- Forms the undriven pivot of a robot's wrist, and holds a small drive shaft that runs through it.
- Datum: wrist centre, z outward along the pivot.
- Wrist bearing: bore 50, z 13 to 20. Next to it, a seal's wear sleeve, bore 54.32 to press on a 54.4 seat, z 20.5 to 26.
- Fork: 66 mm bore, then an 80 mm recess with its seat at z 32; six M3 on 74. This bore may lie slightly off the wrist's true axis, so 0.3 mm of shift each way is wanted.
- Drive shaft: two bearings 10 × 22 × 6, at z 24 and z 40.5. A belt pulley starts at z 46.5; a 25.4 mm gear turns inside z 22.
- Radial load: about 0.75 kN at peak.
- Grease inside, belt outside.
- 1,000 a year.

Four seats have to run true to each other, which makes this a turned part in 6061, drilled for its screws afterwards.

The outside steps up from the wrist: 49.98 mm slides into the bearing, 54.4 mm takes the wear sleeve, 65.4 mm passes the fork's bore, and a 4 mm flange of 79.4 mm seats at z 32. The last two are 0.6 mm under their holes, and the screw holes are 3.6 mm. The wrist bearing can thus find its own centre before the screws are tightened.

Inside, a 40 mm chamber clears the gear. The inner shaft bearing rests on a shoulder, which takes the gear's thrust. The outer one stands 0.3 mm off its shoulder, so a spacer on the shaft places it and the two can't fight. A 32 mm hub carries that bearing out to the pulley.

The part in CadQuery (millimetres):

```python
"""Cross shaft carrier."""

import cadquery as cq

STOCK_CLEARANCE = 1
TIGHT = 0.02
WIDE_HOLE = {3: 3.6, 4: 5}
SIZE_17_D, SIZE_17_FLANGE, SIZE_17_OUT_D, SIZE_17_FLANGE_CIRCLE = 80, 14, 60, 74
W100_SHOULDER = 3.5
MITRE_BACK = 22
FORE_Y = 46
FORE_BOSS_Y = 25
PLATE_SINK = 3  # how deep the belt motor's plate is sunk into the fork's outer face
J6_PULLEY_Y = FORE_Y - PLATE_SINK + W100_SHOULDER
J5_SEAT_Y = FORE_Y - SIZE_17_FLANGE
CARRIER_SCREWS, J5_BEARING = 6, (50, 65, 7)
J5_DRIVE_SEAL, J5_SEAL = (SIZE_17_OUT_D, 66, 4), (55, J5_BEARING[1], 4)
J5_TRACK = (J5_SEAL[0] - 0.6, J5_SEAL[0], 5.5)
WRIST_Y = 24
CROSS_BEARING = (10, 22, 6)
CARRIER_FLANGE, CROSS_COLLAR = 4, 2
INNER_BEARING_Z, OUTER_BEARING_Z = MITRE_BACK + CROSS_COLLAR, J6_PULLEY_Y - CROSS_BEARING[2]
CARRIER_NOSE = WRIST_Y - J5_BEARING[2] - J5_SEAL[2]
CARRIER_BACK = J5_SEAT_Y + CARRIER_FLANGE
CARRIER_FRONT = FORE_BOSS_Y + STOCK_CLEARANCE
J5_TRACK_Z = CARRIER_FRONT - J5_TRACK[2]
CARRIER_FLOAT, CARRIER_SEAT = 0.3, J5_BEARING[0] - TIGHT
CARRIER_BODY, CARRIER_D = J5_DRIVE_SEAL[1] - 2 * CARRIER_FLOAT, SIZE_17_D - 2 * CARRIER_FLOAT
CROSS_SEAT, OUTER_FLOOR_Z = CROSS_BEARING[1] - TIGHT / 2, OUTER_BEARING_Z - 0.3

# (diameter, height) corners
CARRIER_OUTSIDE = [
    (J5_BEARING[0] - 1, CARRIER_NOSE),
    (CARRIER_SEAT, CARRIER_NOSE + 0.5),
    (CARRIER_SEAT, J5_TRACK_Z),
    (J5_TRACK[0] - 0.6, J5_TRACK_Z),
    (J5_TRACK[0], J5_TRACK_Z + 0.3),
    (J5_TRACK[0], CARRIER_FRONT),
    (CARRIER_BODY - 1, CARRIER_FRONT),
    (CARRIER_BODY, CARRIER_FRONT + 0.5),
    (CARRIER_BODY, J5_SEAT_Y),
    (CARRIER_D, J5_SEAT_Y),
    (CARRIER_D, CARRIER_BACK),
    (32, CARRIER_BACK),
    (32, J6_PULLEY_Y),
]
CARRIER_INSIDE = [
    (CROSS_SEAT + 1, J6_PULLEY_Y),
    (CROSS_SEAT, J6_PULLEY_Y - 0.5),
    (CROSS_SEAT, OUTER_FLOOR_Z),
    (19, OUTER_FLOOR_Z),
    (19, INNER_BEARING_Z + CROSS_BEARING[2]),
    (CROSS_SEAT, INNER_BEARING_Z + CROSS_BEARING[2]),
    (CROSS_SEAT, INNER_BEARING_Z),
    (CROSS_SEAT + 1, INNER_BEARING_Z - 0.5),
    (40, INNER_BEARING_Z - 0.5),
    (40, CARRIER_NOSE),
]

result = (
    cq.Workplane("XZ")
    .polyline([(d / 2, z) for d, z in CARRIER_OUTSIDE + CARRIER_INSIDE])
    .close()
    .revolve(360, (0, 0), (0, 1))
    # screw holes through the flange
    .copyWorkplane(cq.Workplane("XY", origin=(0, 0, CARRIER_BACK)))
    .polarArray(SIZE_17_FLANGE_CIRCLE / 2, 180 / CARRIER_SCREWS, 360, CARRIER_SCREWS)
    .hole(WIDE_HOLE[3], CARRIER_FLANGE + 1)
)
```
